- Covers the left track of a snow-clearing robot, and carries the flat cladding panels and one leg of a lamp arch.
- Datum in mm: x left of the centreline, y from the robot's rear, z from the ground.
- The panels' backs lie on three planes through these (x, z) lines: 222, 513; 409, 513; 498, 427; 498, 380. They run from y 0 to 1130.
- M6 panel screws stand in rows at y 265, 535, 805 and 1075, with more near the rear.
- Arch leg: three M8 bolts at x 369, y 70, 200 and 248. Its foot ends at y 277. It brings half of 13 kg, with shocks of 3 g.
- A cable with a 20 mm grommet passes the sloping plane at x 456, y 26.
- Inboard it is welded onto the hull's top, at z 510, which reaches out to x 265. Under the four panel screws at x 250, y 265 to 1075, the hull's top has 14 mm holes for their nuts. Ribs stand below at y 150, 552 and 1108.
- A 3 mm plate at y 0 to 3 closes the rear end. In front the nose is welded on; its top slopes down from z 513 at y 1130 to z 436 at y 1333.
- The track and its wheels reach up to z 356.
- Slush, salt, -25 °C. Number needed: 20 a year.

The three planes join at two level edges, so a single sheet with two bends makes the whole fender, with no seam between them. It is 3 mm S355 steel, laser-cut and folded, because it is welded to a steel hull and must hold the arch's bolts.

The panels need a flat seat, so their screws go into M6 rivet nuts with small countersunk heads; the sheet has 24 seats for them. The four at x 250, y 265 to 1075, reach into the hull, so their nuts are closed ones, sealed under the head, to keep slush out. Between the screw rows the steel carries little and the cladding covers it. Six windows are cut there, each 216 mm long: three in the top, 106 mm wide, and three in the slope, 80 mm wide. The first starts at y = 292, so the arch's foot stands on whole metal.

The cable's hole is 28 mm. The grommet sits in the panel above, and its lip must clear the steel. The skirt ends 24 mm above the track's wheels.

CAD program (FreeCAD, mm):

```python
"""Fender left. Here x runs to the robot's right: the sheet is drawn at positive x, then mirrored to its place at negative x."""

import math
import FreeCAD as App
import Part
from FreeCAD import Vector

SHEET = 3
RIVET_NUTS = {4: (6, 7, 8, 4.5), 5: (7, 8, 9.5, 5.5), 6: (9, 10, 11.5, 6.5), 10: (13, 14.5, 17, 9)}
CLEAR = {3: 3.2, 4: 4.5, 5: 5.5, 6: 6.6, 8: 9, 10: 11, 12: 13.5}
DECK_Z, CREASE_Z, SKIRT_Z, NOSE_Z = 513, 427, 380, 436
RECESS_X, SHOULDER_X, SIDE_X = 222, 409, 498
FRONT_Y, NOSE_Y = 1130, 1333
SCREW_ROWS = [265 + 270 * k for k in range(4)]  # y of the cladding screws
REAR_ROW = 40
TOP_SCREW_X, SLOPE_SCREW_X, SKIRT_SCREW_Z = (250, 360), (421, 488), 400
CABLE_ENTRY = (456, 26)  # x and y on the left slope
CABLE_HOLE = 20
NOSE_ANGLE = math.atan2(DECK_Z - NOSE_Z, NOSE_Y - FRONT_Y)
ARCH_X = 391
ARCH_FLANGE = 38
ARCH_FRONT = (289, 422)
ARCH_BOLT_X, ARCH_BOLT_Y = 369, (70, 200, 248)


def fold(thickness, radius, line, y0, y1):
    """A sheet behind a line of x and z, bent to an inside radius at its corners, from y0 to y1."""
    points = [Vector(x, y0, z) for x, z in line]
    normals = [Vector(a.z - b.z, 0, b.x - a.x).normalize() for a, b in zip(points, points[1:])]

    def path(depth):
        """The ends of the flats at a depth in the sheet, with the middle of each bend between them."""
        r = radius + thickness - depth
        places = [points[0] - normals[0] * depth]
        for corner, n, m in zip(points[1:], normals, normals[1:]):
            centre = corner - (n + m) * ((radius + thickness) / (1 + n.dot(m)))
            places += [centre + n * r, centre + (n + m).normalize() * r, centre + m * r]
        return places + [points[-1] - normals[-1] * depth]

    outer, inner = path(0), path(thickness)[::-1]
    edges = []
    for way, following in ((outer, inner), (inner, outer)):
        for k in range(0, len(way), 3):
            if k + 1 < len(way):
                edges.append(Part.LineSegment(way[k], way[k + 1]).toShape())
            if k + 3 < len(way):
                edges.append(Part.Arc(way[k + 1], way[k + 2], way[k + 3]).toShape())
        edges.append(Part.LineSegment(way[-1], following[0]).toShape())
    return Part.Face(Part.Wire(edges)).extrude(Vector(0, y1 - y0, 0))


def holes(places, d, depth=12):
    hole = Part.makeCylinder(d / 2, depth, Vector(0, 0, 0), Vector(0, 0, -1))
    return [hole.transformed(place.toMatrix()) for place in places]


def nut_seats(places, d, sheet):
    """Holes for countersunk rivet nuts; each place lies on the sheet and faces out of it."""
    hole, sink = RIVET_NUTS[d][:2]
    depth = sheet + 1
    profile = Part.makePolygon([
        Vector(0, 0, 0),
        Vector(sink / 2, 0, 0),
        Vector(hole / 2, 0, -(sink - hole) / 2),
        Vector(hole / 2, 0, -depth),
        Vector(0, 0, -depth),
        Vector(0, 0, 0),
    ])
    seat = Part.Face(profile).revolve(Vector(0, 0, 0), Vector(0, 0, 1), 360)
    return [seat.transformed(place.toMatrix()) for place in places]


def window(place, width, length, radius):
    box = Part.makeBox(width, length, 2 * SHEET, Vector(-width / 2, -length / 2, -1.5 * SHEET))
    box = box.makeFillet(radius, [e for e in box.Edges if e.BoundBox.ZLength > SHEET])
    return box.transformed(place.toMatrix())


FENDER_LINE = [(RECESS_X, DECK_Z), (SHOULDER_X, DECK_Z), (SIDE_X, CREASE_Z), (SIDE_X, SKIRT_Z)]
FACET_ANGLES = {
    "top": 0,
    "slope": math.degrees(math.atan2(DECK_Z - CREASE_Z, SIDE_X - SHOULDER_X)),
    "skirt": 90,
}


def on_face(facet, x=None, y=None, z=None):
    """A place on a face, from two of its coordinates."""
    if facet == "top":
        z = DECK_Z
    elif facet == "slope":
        z = DECK_Z - (x - SHOULDER_X) * (DECK_Z - CREASE_Z) / (SIDE_X - SHOULDER_X)
    else:
        x = SIDE_X
    return App.Placement(Vector(x, y, z), App.Rotation(Vector(0, 1, 0), FACET_ANGLES[facet]))


PANEL_HOLES = {
    "top": [(TOP_SCREW_X[0], 24, None)] + [(x, y, None) for x in TOP_SCREW_X for y in SCREW_ROWS if x < ARCH_X - ARCH_FLANGE or y > ARCH_FRONT[0]],
    "slope": [(x, y, None) for x in SLOPE_SCREW_X for y in (REAR_ROW, *SCREW_ROWS)] + [(SLOPE_SCREW_X[1], 168, None)],
    "skirt": [(None, y, SKIRT_SCREW_Z) for y in (REAR_ROW, *SCREW_ROWS)],
}


def screw_places(*facets):
    return [on_face(name, *at) for name in facets for at in PANEL_HOLES[name]]


body = fold(SHEET, SHEET, FENDER_LINE, SHEET, FRONT_Y - SHEET * math.sin(NOSE_ANGLE) - 0.02)

cuts = []
for a, b in zip(SCREW_ROWS, SCREW_ROWS[1:]):  # lightening windows under the cladding
    for facet, x, width in (("top", 335, 106), ("slope", (SHOULDER_X + SIDE_X) / 2, 80)):
        cuts.append(window(on_face(facet, x, (a + b) / 2), width, b - a - 54, 15))
cuts += nut_seats(screw_places("top", "slope", "skirt"), 6, SHEET)
cuts += holes([on_face("top", ARCH_BOLT_X, y) for y in ARCH_BOLT_Y], CLEAR[8])
cuts += holes([on_face("slope", *CABLE_ENTRY)], CABLE_HOLE + 8)
body = body.cut(cuts)

result = body.mirror(Vector(0, 0, 0), Vector(1, 0, 0))
Part.show(result)
```
